An open wafer cassette has the same plate at base and top, one turned over. 200 a year; oven use at 550 °C; 2.6 kg each at most. Sizes in mm from the plate's centre, y to the front:

- Four bars stand on the inner face. Side bars, 13 × 88, at x ±148.5: M4 threads at y ±25, 4 mm dowel at y 0. Rear bars at radius 153, 23° either side of −y: M3 threads 4 either side of centre.
- Outside the base: three docking blocks with M4 threads and dowels, six M4 switch pads, and at (153, 49.5) a pivot with a 5 mm spigot 2 long and an M3 thread. A 6 mm headed pin sits 14 from the pivot, at (148.2, 36.3).
- The blocks point at (0, −2.5). Two are centred 129.5 from it, 34.8° forward of x on either side, and one 106.5 straight behind it. Each has threads 24 along and 14 across from its centre, and dowels 24 along. The pads' threads are at (±23, 22), (±23, −8), (±70, −91) and (±30, −121).
- Outside the top: the same pivot. Against its inner face: a foot with M3 threads at x 0 and ±56, y −153.
- The rear edge, y −158, stands on a bench.
- A moving bar swings about the pivots and shuts against one front corner of each plate. Its inner face then lies on a line 160 from centre, square to a direction 36° forward of x. Open, it stops against the rear corner on the same side.

Every hole pattern is mirrored about the centre line, so a plate turned over still fits and one drawing does both ends. I laser it from 304, relieve it, grind it to 5 mm and then drill and ream, because the bars take their squareness from this face.

Solid, the 320 × 316 × 5 mm plate with its corners cut off would weigh about 3.35 kg. Six windows with 6 mm corners remove 1 kg and leave ribs between the bars and blocks. The slanted corners are the moving bar's stops, a front one when it is shut and the rear one on the same side when it is open. The front edges lie 159.7 from centre, just inside the shut bar's face.

Screws are countersunk flush. Dowels slip into 4.03 mm holes 3.5 deep, with only a smaller hole beyond, so they can't walk out in the heat. The pin's hole has a counterbore on the inner face, where a side bar's end covers its head. Four 6 mm holes hold the plate on the mill and in the polishing bath. There is also a curved notch in each slanted front edge.

CAD program (CadQuery, mm):

```python
"""End plate. Base and top are one piece; z = 0 faces the wafers."""

from math import atan2, cos, degrees, radians, sin
import cadquery as cq

EDGE = 0.5
SUNK = {3: (3.4, 6.72, 90), 4: (4.5, 8.96, 90)}
DOWEL_OUT = 3
DOWEL_ROOM = 0.5
DOWEL_DRILL = 3.7
DOWEL_SLIP = 4.03
COMB_BACK = 155
COMB_T = 13
COMB_SCREW = 25  # either side of one dowel
REAR_T = 12
REAR_BACK = 159
REAR_ANGLE = 23
REAR_SCREW = 4
PLATE_T, PLATE_R, WINDOW_R, LIP_R = 5, 3, 6, 1
PLATE_X, PLATE_Y, PLATE_END, PLATE_SIDE = 160, 158, 82, 52
WINDOWS = [
    [(8, 134), (8, 31), (101, 96), (73, 134)],  # front
    [(35, -83), (90, -83), (126, -32), (35, -32)],  # rear
    [(35, -12), (126, -12), (126, 34), (86, 34), (35, -2)],  # side
]
NOTCH_R, NOTCH_W, NOTCH_FROM, NOTCH_ARC = 16, 13, 66, 60
SPARE_HOLE, NOTCH_HOLE, NOTCH_HOLE_D = (114, 47), (145, 53.5), 3
RACK_D, RACK_HOLES = 6, [(-105, -22), (105, -22), (0, 15), (0, -35)]  # hold the plate on the mill and in the bath
PIN_X = 115
PIN_Y = 80
WAFER_AXIS = (0, -2.5)  # the coupling's origin: a wafer set down on it is 0.7 clear of the rear combs
PIN_ANGLE = degrees(atan2(PIN_Y, PIN_X))
BLOCK_FRONT, BLOCK_REAR, BLOCK_HOLE_X, BLOCK_HOLE_Y = 129.5, 106.5, 24, 14
OUTER_POST = (70, -91)
INNER_POST = (30, -121)
PAD_AT = (23, 7)
PAD_SCREW = 15
FOOT_SCREWS, FOOT_SCREW_Y = (-56, 0, 56), 5
PIVOT = (153, 49.5)
INDEX_R = 14
INDEX_ANGLE = -110
INDEX_D = 6
INDEX_HEAD_D = 8
INDEX_HEAD_T = 1
HEAD_PLAY = 0.2
PIN_CHAMFER = 0.3
SPIGOT_D = 5
SPIGOT_DRILL = 4.8
SPIGOT_L = 2


def both(x, y):
    return [(x, y), (-x, y)]


def turned(x, y, angle, center=(0, 0)):
    """The point (x, y) turned about the origin, then moved to center."""
    c, s = cos(radians(angle)), sin(radians(angle))
    return (center[0] + x * c - y * s, center[1] + x * s + y * c)


BLOCKS = [(PIN_ANGLE, BLOCK_FRONT), (180 - PIN_ANGLE, BLOCK_FRONT), (-90, BLOCK_REAR)]
BLOCK_SCREWS = both(BLOCK_HOLE_X, BLOCK_HOLE_Y) + both(BLOCK_HOLE_X, -BLOCK_HOLE_Y)
BLOCK_DOWELS = both(BLOCK_HOLE_X, 0)
PAD_SCREWS = both(PAD_AT[0], PAD_AT[1] + PAD_SCREW) + both(PAD_AT[0], PAD_AT[1] - PAD_SCREW)
DOCK_HOLES = [turned(r + x, y, a, WAFER_AXIS) for a, r in BLOCKS for x, y in BLOCK_SCREWS] + PAD_SCREWS + both(*OUTER_POST) + both(*INNER_POST)
DOCK_DOWELS = [turned(r + x, y, a, WAFER_AXIS) for a, r in BLOCKS for x, y in BLOCK_DOWELS]
SIDE_X = COMB_BACK - COMB_T / 2
SIDE_HOLES, SIDE_DOWELS = both(SIDE_X, COMB_SCREW) + both(SIDE_X, -COMB_SCREW), both(SIDE_X, 0)
REAR_HOLES = [turned(REAR_BACK - REAR_T / 2, y, -90 + a) for a in (REAR_ANGLE, -REAR_ANGLE) for y in (-REAR_SCREW, REAR_SCREW)]
FOOT_HOLES = [(x, FOOT_SCREW_Y - PLATE_Y) for x in FOOT_SCREWS]
INDEX_HOLES = both(*turned(INDEX_R, 0, INDEX_ANGLE, PIVOT))


def notch_cutter():
    inner, outer = NOTCH_R - NOTCH_W / 2, NOTCH_R + NOTCH_W / 2
    middle, end = NOTCH_FROM + NOTCH_ARC / 2, NOTCH_FROM + NOTCH_ARC
    return (
        cq.Workplane("XY")
        .moveTo(*turned(outer, 0, NOTCH_FROM, PIVOT))
        .threePointArc(turned(outer, 0, middle, PIVOT), turned(outer, 0, end, PIVOT))
        .tangentArcPoint(turned(inner, 0, end, PIVOT), relative=False)
        .threePointArc(turned(inner, 0, middle, PIVOT), turned(inner, 0, NOTCH_FROM, PIVOT))
        .close()  # outside the plate
        .extrude(PLATE_T)
    )


def plate_blank():
    half = (
        cq.Workplane("XY")
        .polyline([(0, -PLATE_Y), (PLATE_END, -PLATE_Y), (PLATE_X, -PLATE_SIDE), (PLATE_X, PLATE_SIDE), (PLATE_END, PLATE_Y), (0, PLATE_Y)])
        .close()
        .extrude(PLATE_T)
        .edges("|Z")
        .edges("not <X")
        .fillet(PLATE_R)
        .cut(notch_cutter())
    )
    # the notch's two lips on the slanted edge
    half = half.edges("|Z").edges(cq.selectors.BoxSelector((145, 58, 0), (157, 72, PLATE_T))).fillet(LIP_R)
    for points in WINDOWS:
        window = cq.Workplane("XY").polyline(points).close().extrude(PLATE_T).edges("|Z").fillet(WINDOW_R)
        half = half.cut(window)
    return half.union(half.mirror("YZ"))


wafer_side = cq.Workplane(cq.Plane(origin=(0, 0, 0), xDir=(-1, 0, 0), normal=(0, 0, -1)))
outside = cq.Workplane("XY", origin=(0, 0, PLATE_T))

plate = plate_blank().faces("|Z").edges().chamfer(EDGE)
plate = (
    plate.copyWorkplane(wafer_side)
    .pushPoints(DOCK_HOLES + both(*SPARE_HOLE))
    .cskHole(*SUNK[4])
)
plate = (
    plate.copyWorkplane(outside)
    .pushPoints(SIDE_HOLES)
    .cskHole(*SUNK[4])
    .pushPoints(REAR_HOLES + FOOT_HOLES)
    .cskHole(*SUNK[3])
    .pushPoints(DOCK_DOWELS)
    .cboreHole(DOWEL_DRILL, DOWEL_SLIP, DOWEL_OUT + DOWEL_ROOM)
    .pushPoints(both(*PIVOT))
    .circle(SPIGOT_D / 2)
    .cutBlind(-(SPIGOT_L + PIN_CHAMFER))
    .pushPoints(both(*PIVOT))
    .circle(SPIGOT_DRILL / 2)
    .cutBlind(-(SPIGOT_L + PIN_CHAMFER + DOWEL_ROOM))
)
plate = (
    plate.copyWorkplane(wafer_side)
    .pushPoints(SIDE_DOWELS)
    .cboreHole(DOWEL_DRILL, DOWEL_SLIP, DOWEL_OUT + DOWEL_ROOM)
    .pushPoints(both(*PIVOT))
    .cskHole(*SUNK[3])
    .pushPoints(INDEX_HOLES)  # shut by the combs' ends
    .cboreHole(INDEX_D, INDEX_HEAD_D + HEAD_PLAY, INDEX_HEAD_T + HEAD_PLAY)
)
plate = (
    plate.copyWorkplane(outside)
    .pushPoints(both(*NOTCH_HOLE))
    .hole(NOTCH_HOLE_D)
    .pushPoints(RACK_HOLES)
    .hole(RACK_D)
)

result = plate
```
